This air piston drives a swing clamp, and also turns a ball screw through a nut that it carries.

- Cylinder: 125 mm bore, 225 mm between end faces; stroke 170 mm; 6 bar on either side.
- Front: a 40 mm rod with an M36 x 1.5 thread 22 mm long. Its neck is 33 mm in diameter, 4 mm long, with a 33 x 2 mm O-ring.
- Rear: a ball nut, 48 mm in diameter and 50 mm long. Its flange, 73 x 12 mm, has six M6 clearance holes on a 30 mm radius. Torque up to 38 N m.
- Each end face has a central recess at least 35 mm deep, with a cushion lip seal 3.7 mm inside: 52 mm bore in front, 80 mm behind. Cushioned air leaves by a 5 mm hole, 53 mm off the axis, which must stay open.
- One million cycles; low mass; 300 a year.

Stroke and cylinder leave 55 mm for the body. I turn it from 6061 aluminium, for mass, to 124.4 mm, so that the metal never touches the tube. A 15 mm PTFE strip in the middle guides it, and a lip seal on each side holds the air.

A boss 22 mm long at each end enters the cushion seal. After a 5 mm taper, 17 mm is at full diameter, so cushioning covers about the last 13 mm. Only a raised pad, 98 mm across and 1 mm high, touches the end face, and it leaves the 5 mm hole clear.

The ball nut sinks into the rear boss, 18 mm deep, so that its flange and screw heads end level with it. That leaves a 3 mm wall, which the taper thins to 1.5 mm at the boss's end.

The rod's shoulder bears on 166 mm² outside the O-ring's mouth: 44 MPa at 7.4 kN. The mouth has a 20° lead-in, which keeps the ring whole. The thread is locked, since the nut's torque could unscrew it.

The model, in CadQuery:

```python
"""Piston."""

from math import radians, tan
import cadquery as cq

run = 0.05
play = 0.2
PITCH = {3: 0.5, 4: 0.7, 6: 1, 8: 1.25, 10: 1.5, 12: 1.75, 16: 2}
squeeze = 0.8
ring_lead, ring_angle = 1.2, 20  # ISO 3601-2 lead-in of a seat that an O-ring is screwed into
ring_flare = 2 * ring_lead * tan(radians(ring_angle))
stroke = 170
bore = 125
tube_l = 245
spigot_l = 10
rod_thread = (36, 1.5)
front_boss_d = 52
rear_boss_d = 80
boss_l = 22
pad_d = 98
piston_seal = (6, 7)
band_t = 1.5
band_w = 15
piston_l = tube_l - 2 * spigot_l - stroke
nut_d = 48
nut_l = 50
nut_flange_d = 73
nut_circle = 30
nut_sunk = 18


def steps(z, *rows):
    """(radius, z) along a turned face. A row is (diameter, to z), or for a cone (diameter, end diameter, to z)."""
    points = []
    for *diameters, to in rows:
        points += [(diameters[0] / 2, z), (diameters[-1] / 2, to)]
        z = to
    return list(dict.fromkeys(points))


def tapped(body, points, d, deep):
    """Blind threads, with their cores drilled three pitches deeper."""
    pitch = PITCH[d]
    body = body.pushPoints(points).hole(d, deep)
    return body.pushPoints(points).hole(core(d, pitch), deep + 3 * pitch)


def core(d, pitch):
    return round(d - pitch + 0.01, 1)


piston_back, piston_end, piston_d = boss_l + piston_l, piston_l + 2 * boss_l, bore - 0.6
nut_z, neck_l, neck_d = piston_end - nut_sunk, 4, 33
nut_floor = nut_z - nut_l - 2
piston_outside = steps(0, (front_boss_d - 3, front_boss_d, 5), (front_boss_d, boss_l), (pad_d, boss_l + 1), (piston_d, piston_back - 1),
                       (pad_d, piston_back), (rear_boss_d, piston_end - 5), (rear_boss_d, rear_boss_d - 3, piston_end))
neck_seat = neck_d + 4 * squeeze + 0.1
piston_inside = steps(0, (neck_seat + ring_flare, neck_seat, ring_lead), (neck_seat, neck_l), (rod_thread[0], nut_floor), (nut_d, nut_z),
                      (nut_flange_d + 1, piston_end))
piston_grooves = [(bore - 2 * piston_seal[0], bore, z, piston_seal[1] + 0.5) for z in (boss_l + 8, piston_back - 15.5)]
piston_grooves += [(bore - 2 * (band_t + run), bore, boss_l + (piston_l - band_w) / 2, band_w + play)]
nut_screws = cq.Workplane("XY").polarArray(nut_circle, 0, 360, 6).vals()
nut_screws = [screw.toTuple()[0][:2] for screw in nut_screws]

piston = (
    cq.Workplane("XZ")
    .polyline(piston_outside + piston_inside[::-1])
    .close()
    .revolve(360, (0, 0, 0), (0, 1, 0))
)
for root, face, z, width in piston_grooves:
    groove = cq.Workplane("XY", origin=(0, 0, z)).circle(face / 2 + 0.5).circle(root / 2).extrude(width)
    piston = piston.cut(groove)

piston = piston.copyWorkplane(cq.Workplane("XY", origin=(0, 0, nut_z)))
result = tapped(piston, nut_screws, 6, 15)
```
